Two flat steel discs, each 16 mm across and 4 mm thick, lie face to face in the joint of a pair of pliers. Your part is the pivot that holds them together. The lower disc must swing 46° on it, while the upper disc and the pivot move as one.

Measured from the plane where the discs meet:

- Lower disc: 7.00 mm bore, with an 8.5 mm counterbore 1.2 mm deep in its outer face. The bore has a 0.15 mm chamfer at the counterbore's floor.
- Upper disc: 6.00 mm bore, with a 0.15 mm chamfer at the meeting plane and a 90° countersink, 1 mm deep and 8 mm across, in its outer face.

Nothing may stand proud of either outer face. The pivot carries 3.0 kN across the meeting plane. The nose tips, 55 mm from the axis, may rock 0.2 mm in all. The joint is oiled and never taken apart. Quantity: 200,000 a year.

A joint that is never opened can be riveted, but spreading a plain rivet could clamp the discs solid. This one has a shoulder. The journal is 6.97 mm across and 2.81 mm long, in a lower bore 2.80 mm long, so the shoulder seats on the upper disc and leaves 0.01 mm under the head. With the disc's rim at 8 mm and the head's at 4.2 mm, the tips rock 0.01 × 55 / 12.2 = 0.045 mm each way.

The tail is 6.03 mm, a 0.03 mm press fit, so the rivet turns with the upper disc. Its end is spread to fill the countersink, flush. The flat head, 8.4 mm across and 1.19 mm thick, lies in the counterbore.

The tail is the weaker side of the meeting plane: 3,000 / 28.6 = 105 MPa in shear. C10C steel bears that and is soft enough to spread. It is cold headed from wire, and one plunge grind sizes the steps together.

CAD program (FreeCAD, mm):

```python
"""Rivet. As set: the tail's end fills the upper half's countersink, flush with the face."""

import FreeCAD as App
import Part
from FreeCAD import Vector

FACE = 4  # thickness of each disc
JOURNAL_D, TAIL_D = 7, 6  # a shoulder rivet: the lower half turns on the larger step
TAIL_FIT = 0.03  # the tail is pressed into the upper half
SINK = 1  # the depth of the 90 degree countersink that the tail's end fills
SEAT_DEPTH = 1.2
HEAD_D = 8.4
PLAY, END_PLAY = 0.03, 0.01  # round the journal and under the head, between ground faces


def rivet_profile():
    """Head, journal and shoulder, from the axis to the root of the tail."""
    head, journal, under = HEAD_D / 2, (JOURNAL_D - PLAY) / 2, SEAT_DEPTH - END_PLAY - FACE
    return [(0, -FACE), (head, -FACE), (head, under), (journal, under), (journal, 0), ((TAIL_D + TAIL_FIT) / 2, 0)]


profile = [
    *rivet_profile(),
    ((TAIL_D + TAIL_FIT) / 2, FACE - SINK + TAIL_FIT / 2),
    (TAIL_D / 2 + SINK, FACE),
    (0, FACE),
]
points = [Vector(x, 0, z) for x, z in profile]
rivet = Part.Face(Part.makePolygon(points + points[:1])).revolve(Vector(0, 0, 0), Vector(0, 0, 1), 360)

result = rivet
Part.show(result)
```
